The upper end of each scissor link carries a fixed 10 mm steel pin that sticks out at least 7.5 mm, the last 1 mm of it chamfered, and must travel along a slanted slot with little friction. The slot is 14 mm wide in an aluminium cheek 8 mm thick, whose near face lies 1.5 mm from the link; other parts may lie flat against the cheek's far side. The piece between pin and slot carries up to 1 kN across its axis, moves slowly, gets no regular grease and must not wander off the pin, and 120 a year are needed.

A bare steel pin would rub a groove in the aluminium, so a bronze roller turns on the pin and rolls in the slot. Phosphor bronze runs on steel with hardly any grease, which saves a separate bush.

The body is 13.9 mm in diameter, with 0.1 mm of play in the slot. The bore is 10.03 mm.

To keep it on the pin without a clip, I turn an 18 mm flange, 1 mm thick, on the inner end. It lies in the 1.5 mm gap between link and cheek and can't pass the slot. The whole roller is 8.5 mm long. Against the link it ends 1 mm inside the cheek's far face, but it can slide out by 0.5 mm until the flange meets the cheek. An 8 mm body would then be flush with the far face and could rub on a part there, so I make the body 7.5 mm long, which keeps it at least 0.5 mm inside.

The pin has its full diameter for 6.5 mm. With the roller slid out by 0.5 mm, 6 mm of that bear, and 1 kN gives 1,000/(10 × 6) = 16.7 MPa. A small chamfer round the body's outer end helps it into the slot; the pin's own chamfer leads it into the bore.

The model, in build123d:

```python
"""Slot roller. Its flange lies between link and cheek, which keeps it on the pin."""

from build123d import *

TIGHT = 0.03
PLAY = 0.05  # running fit in the slot, taken off the roller's radius
SLOT_PIN_D = 10
ROLLER_D = 14


def section(corners):
    """Half of a round piece as (radius, z); a third number chamfers its corner."""
    points = []
    for before, corner, after in zip([corners[-1], *corners], corners, [*corners[1:], corners[0]]):
        p = Vector(corner[0], 0, corner[1])
        points += [p + (Vector(q[0], 0, q[1]) - p).normalized() * corner[2] for q in (before, after)] if len(corner) > 2 else [p]
    return Face(Wire.make_polygon(points))


def turn(*corners, mode=Mode.ADD):
    revolve(section(corners), Axis.Z, mode=mode)


inside = (SLOT_PIN_D + TIGHT) / 2
with BuildPart() as part:
    turn((inside, 0), (9, 0), (9, 1), (ROLLER_D / 2 - PLAY, 1), (ROLLER_D / 2 - PLAY, 8.5, 0.5), (inside, 8.5, 0.3))

result = part.part
```
